Design the end fitting that joins a balancer's pull rod to a robot's lower arm. The rod is 40 mm across, with an M20 thread in its end, and that end stops 85 mm from the pin's centre. The pin is 45 mm across and fixed in the arm. The fitting has 42 mm along the pin, between the arm's lug and the pin's head.

The pull varies from 3.5 to 18 kN with every move and never reverses. The arm turns through 135° while the rod rocks about 33° the other way, so the pin turns about 168° in the fitting. Nobody will grease it. Expect coolant mist. We build 500 a year.

With no grease, the pin needs a dry bush. A wrapped one, 45 x 50 x 40, bears 18,000 / (45 x 40) = 10 MPa. So the eye has a 50 H7 bore and is 40 wide, which leaves 1 mm on each side.

The head is 80 across. Its 15 mm walls carry the pull at 18,000 / (2 x 15 x 40) = 15 MPa. A tapered shank leads to a 44 x 40 end that covers the rod's face.

An M20 stud joins the two. The shank is tapped 38 deep, nearly two diameters, and the drill's tip stops about 9 mm short of the bore. At 245 mm² the stud sees 73 MPa.

The outline is flat-sided, so it is milled from a C45 block with the bore in the same set-up, then faced on the back, tapped and blackened. A forging die would be hard to pay back at 500 a year.

The part in FreeCAD (millimetres):

```python
"""Rod eye."""

import math
import FreeCAD as App
import Part
from FreeCAD import Vector

PITCH = 2.5  # M20
TAP_DRILL = 17.5

EYE_D, EYE_W, EYE_SHANK = 80, 40, 85
ROD_D = 40
SEAT_D, SEAT_LEAD = 50, 0.5
TAP, THREAD = 20, 38


def eye_outline():
    """In X and Z: a round end on a tapered shank."""
    r = EYE_D / 2
    return [(-r, r, r - 1), (-r, -r / 2, r), (-ROD_D / 2 - 2, -EYE_SHANK, 2), (ROD_D / 2 + 2, -EYE_SHANK, 2), (r, -r / 2, r), (r, r, r - 1)]


def outline(points, width):
    """A polygon, extruded to both sides of XZ; a third number at a corner rounds it."""
    corners = [Vector(x, -width / 2, z) for x, z, radius in points]
    solid = Part.Face(Part.makePolygon(corners + corners[:1])).extrude(Vector(0, width, 0))
    for x, z, radius in points:
        edges = [e for e in solid.Edges if e.CenterOfMass.distanceToPoint(Vector(x, 0, z)) < 0.001]
        solid = solid.makeFillet(radius, edges)
    return solid


def bored():
    along = Vector(0, 1, 0)
    bore = Part.makeCylinder(SEAT_D / 2, EYE_W + 0.5, Vector(0, -EYE_W / 2 - 0.5, 0), along)
    lead = Part.makeCone(SEAT_D / 2, SEAT_D / 2 + SEAT_LEAD, SEAT_LEAD, Vector(0, EYE_W / 2 - SEAT_LEAD, 0), along)
    return [bore, lead]


def drilled():
    depth = THREAD + 3 * PITCH
    point = TAP_DRILL / 2 / math.tan(math.radians(59))
    thread = Part.makeCylinder(TAP / 2, THREAD, Vector(0, 0, -EYE_SHANK))
    drill = Part.makeCylinder(TAP_DRILL / 2, depth, Vector(0, 0, -EYE_SHANK))
    tip = Part.makeCone(TAP_DRILL / 2, 0, point, Vector(0, 0, -EYE_SHANK + depth))
    return [thread, drill, tip]


eye = outline(eye_outline(), EYE_W)
for tool in bored() + drilled():
    eye = eye.cut(tool)

result = eye.removeSplitter()
Part.show(result)
```
